- Smooth nose for a flooded towed body, open at the back, at up to 15 knots (30 kPa at the front).
- Datum: y forward from the tail, z up from the belly line, x from the middle.
- A sliding sheet lid lies on top at z 200 and curls down round the nose at radius 99 about (y 898, z 101), ending 40° from the top. Four hooks on its edge, 30 wide, at x ±70 and ±184.5, must pass inside.
- Upper cross bar: top at z 194. Lower one: a floor lip under it, with its underside at z 8. Both have M6 threads at y 812, x 0, ±62, ±110 and ±185. The upper middle one is for the lid's lock; the lower ±185 hold a steel channel below.
- Four 6 mm ribs stand inside at x ±62 and ±184.5.
- A 50 mm water inlet pipe enters at x 0, z 101.
- Side plates are 430 apart. 12 needed yearly.

The lid's curl sets the outside: a half round of radius 99 with flat legs back to y 802. That bends in one direction only, so a sheet heated in an oven and laid over a half-round form will do, and no mould is needed.

I choose 6 mm polypropylene. It fills the space between z 194 and 200 exactly, and ribs and inlet pipe can be welded in with hot gas. Between the middle ribs, 124 mm apart, 30 kPa gives at most 0.03 × 124² / 8 = 58 N·mm per mm, or 9.6 MPa on plain 6 mm sheet, against a yield of about 30.

Each leg has four countersunk M6 screws at x ±62 and ±110. The holes for the channel's screws are 8.5 wide, because the plastic moves there. The width is 427.6, so 1.2 stays free at each side.

The hooks pass four slots, 35 wide, from 40° to 52° round the nose. Holes are drilled after bending, when the shape is settled.

The model, in CadQuery:

```python
"""Nose fairing."""

import cadquery as cq

HALF_INSIDE = 215
STATIONS = [116 + 174 * k for k in range(5)]
FRONT_BAR_Y = STATIONS[-1]
WIDE_HOLE = {5: 9.5, 6: 8.5}
SIDE_GAP = 1.2
LID_Z = 200
LID_WRAP = 40
NOTCH_W = 110
BAR_SADDLE_X = 62
BAR_NOSE_X = 110
BAR_SKIN_X = 185
FLOOR_Z = 2
LAP = 20
FAIRING_T, FAIRING_Y, FAIRING_FROM = 6, 898, FRONT_BAR_Y - LAP / 2
FAIRING_R, FAIRING_Z = (LID_Z - FLOOR_Z) / 2, (LID_Z + FLOOR_Z) / 2
RIB_XS = (BAR_SADDLE_X, 184.5)
HOOK_W = 30
HOOK_ROOM = 2.5
HOOK_SLOT_ANGLE = 12
HOOK_XS = [s * x for x in ((NOTCH_W + HOOK_W) / 2, RIB_XS[1]) for s in (1, -1)]
INLET_D = 50
CLEAR = {3: 3.4, 4: 4.5, 5: 5.5, 6: 6.6, 8: 9}
HANDS = (1, -1)  # starboard, port

PANEL_L = 2 * (HALF_INSIDE - SIDE_GAP)
SINK_D = round(2.24 * 6, 2)  # countersunk screw, ISO 10642
# hole positions along the front bar
CHANNEL_SCREWS = [(s * BAR_SKIN_X, 0) for s in HANDS]
FAIRING_SCREWS = [(s * x, 0) for x in (BAR_SADDLE_X, BAR_NOSE_X) for s in HANDS]
HOOK_SLOT_W = HOOK_W + 2 * HOOK_ROOM

top = cq.Workplane("XY", origin=(0, FRONT_BAR_Y, LID_Z))
bottom = cq.Workplane(cq.Plane((0, FRONT_BAR_Y, FLOOR_Z), (1, 0, 0), (0, 0, -1)))
nose = cq.Workplane("ZX", origin=(0, FAIRING_Y + FAIRING_R, FAIRING_Z))

fairing = (
    cq.Workplane("YZ")
    .moveTo(FAIRING_FROM, FLOOR_Z)
    .lineTo(FAIRING_Y, FLOOR_Z)
    .threePointArc((FAIRING_Y + FAIRING_R, FAIRING_Z), (FAIRING_Y, LID_Z))
    .lineTo(FAIRING_FROM, LID_Z)
    .lineTo(FAIRING_FROM, LID_Z - FAIRING_T)
    .lineTo(FAIRING_Y, LID_Z - FAIRING_T)
    .threePointArc((FAIRING_Y + FAIRING_R - FAIRING_T, FAIRING_Z), (FAIRING_Y, FLOOR_Z + FAIRING_T))
    .lineTo(FAIRING_FROM, FLOOR_Z + FAIRING_T)
    .close()
    .extrude(PANEL_L / 2, both=True)
)

# slots for the lid's hooks
hook_slots = (
    cq.Workplane("XY", origin=(0, FAIRING_Y, FAIRING_Z))
    .transformed(rotate=(90 - LID_WRAP, 0, 0))
    .pushPoints([(x, FAIRING_R - FAIRING_T / 2) for x in HOOK_XS])
    .rect(HOOK_SLOT_W, 2 * FAIRING_T)
    .revolve(HOOK_SLOT_ANGLE, (0, 0, 0), (-1, 0, 0))
)
fairing = fairing.cut(hook_slots)

fairing = (
    fairing.copyWorkplane(top)
    .pushPoints(FAIRING_SCREWS)
    .cskHole(CLEAR[6], SINK_D, 90, depth=FAIRING_T)
    .copyWorkplane(top)
    .pushPoints([(0, 0)])
    .hole(CLEAR[6], FAIRING_T)
    .copyWorkplane(bottom)
    .pushPoints(FAIRING_SCREWS)
    .cskHole(CLEAR[6], SINK_D, 90, depth=FAIRING_T)
    .copyWorkplane(bottom)
    .pushPoints(CHANNEL_SCREWS)
    .hole(WIDE_HOLE[6], FAIRING_T)
    .copyWorkplane(nose)
    .pushPoints([(0, 0)])
    .hole(INLET_D, 2 * FAIRING_T)
)

result = fairing
```
